Keep dust and oil mist off the bearing of a small cylinder's rod. The rod is ground, 3.96 mm across, and slides 5 mm at up to 200 mm/s. Only a 3 N spring pulls it back, so drag matters more than a perfect wipe: this part and the piston's seal together may take 1 N, greased.

Measured from the housing's front face, the cover has a 5 mm hole from 0.2 to 1.0 mm and a 5.5 mm bore behind it. The flat nose of the rod's bush closes that bore at 1.6 mm. The part goes in from behind, before the bush. It sees no air pressure. Temperature -20 to 80 °C, 20,000 pieces a year, from a mould that opens straight.

Drag decides the shape. A soft TPU lip, 3.85 mm free, grips the 3.96 mm rod with only 0.11 mm of interference on the diameter. The nose round it is 4.85 mm in the 5 mm hole, so the lip can stretch outward instead of being squeezed between cover and rod.

The bore opens from the lip to 4.2 mm at the heel, so only the front end touches the rod. Both front edges are rounded 0.2 mm.

A flange 5.4 mm across and 0.6 mm thick fills the space between the cover's step and the bush, and traps the wiper without glue. The whole is 1.2 mm long and ends 0.2 mm behind the cover's front.

It is injection moulded, with the outer parting at the heel and the gate on the flange, away from the lip. The real drag has to be measured on greased rods.

The model, in CadQuery:

```python
"""Wiper. The heel at z = 0; the lip is drawn free, smaller than the rod."""

import cadquery as cq

WIPER_STEP_AT = 1
WIPER_AT, WIPER_NOSE_D, WIPER_BEAD = 0.4, 4.85, 0.2
WIPER_FLANGE_D, WIPER_FLANGE_T, WIPER_HEEL_D, WIPER_LIP_D, WIPER_LIP_L = 5.4, 0.6, 4.2, 3.85, 0.3
BUSH_AT = WIPER_STEP_AT + WIPER_FLANGE_T
WIPER_L = BUSH_AT - WIPER_AT

wiper = (
    cq.Workplane("XZ")
    .moveTo(WIPER_HEEL_D / 2, 0)
    .lineTo(WIPER_FLANGE_D / 2, 0)
    .lineTo(WIPER_FLANGE_D / 2, WIPER_FLANGE_T)
    .lineTo(WIPER_NOSE_D / 2, WIPER_FLANGE_T)
    .lineTo(WIPER_NOSE_D / 2, WIPER_L - WIPER_BEAD)
    .tangentArcPoint((-WIPER_BEAD, WIPER_BEAD), relative=True)
    .lineTo(WIPER_LIP_D / 2 + WIPER_BEAD, WIPER_L)
    .tangentArcPoint((-WIPER_BEAD, -WIPER_BEAD), relative=True)
    .lineTo(WIPER_LIP_D / 2, WIPER_L - WIPER_LIP_L)
    .close()
    .revolve(360, (0, 0, 0), (0, 1, 0))
)

result = wiper
```
